Keep two battery cells in their cradles when a small robot is bumped or turned over, and let a student release them with a screwdriver.

Datum: midway between two posts, level with their tops; z up.

- Posts: 8 mm diameter, at y ±26.5 mm, with M2 threads. Leads climb against the rear post's sides, so nothing may overhang it.
- Cells: 18.4 mm diameter, up to 18.6 mm, 46 g each. They lie along x at y ±10 mm, axes 3.8 mm below the datum. The cradles' 18.9 mm bores are centred 3.55 mm below it.
- A 1 mm thick circuit board stands upright at y −21.5 mm, its top edge 0.4 mm below the datum. It must not lift out, nor carry the clamping force.
- Another lead crosses 19.9 mm above the datum.
- Number needed: 20 a year.

Upside down, the cells weigh 2 × 0.046 × 9.81 = 0.9 N, so a narrow printed bar is enough. It is 8 mm wide with round ends that match the posts, and nothing stands out into the leads.

Two 18.9 mm bores cut from below complete the cradles, so the largest cell still fits and none is squeezed. The bar is 11.5 mm high, which leaves 5.6 mm over each cell. With half the load at each cell, the moment there is 0.45 N × 16.5 mm = 7.4 N mm, or about 0.2 MPa. With its screw heads it stays below the lead above.

The solid foot at each end seats on its post. The front foot also reaches over the upright board, 0.4 mm clear, so it traps the board without pressing on it.

PETG, printed solid on its back, puts the layers along the bar, so bending does not pull them apart. Two M2 screws pass down through the feet.

The model, in CadQuery:

```python
"""Cell strap. Keeps both cells in their cradles and the protection board in its slots"""

import cadquery as cq

SIDES = (-1, 1)
LEAD_IN = 0.4
M2_CLEAR = 2.4
CELL_D = 18.4
CELL_PITCH = 20
CELL_Z = 28.2
CELL_PLAY = 0.25
STRAP_W, STRAP_SCREWS, STRAP_Z, STRAP_H = 8, 53, 32, 11.5
STRAP_HOLES = [(0, end * STRAP_SCREWS / 2) for end in SIDES]

bores = (
    cq.Workplane("YZ")
    .pushPoints([(end * CELL_PITCH / 2, CELL_Z + CELL_PLAY - STRAP_Z) for end in SIDES])  # completes the cradles' bores
    .circle(CELL_D / 2 + CELL_PLAY)
    .extrude(STRAP_W, both=True)
)

strap = (
    cq.Workplane("XY")
    .slot2D(STRAP_SCREWS + STRAP_W, STRAP_W, 90)
    .extrude(STRAP_H)
    .faces(">Z")
    .edges()
    .chamfer(LEAD_IN)
    .cut(bores)
    .faces(">Z")
    .workplane(origin=(0, 0, STRAP_H))
    .pushPoints(STRAP_HOLES)
    .hole(M2_CLEAR)
)

result = strap
```
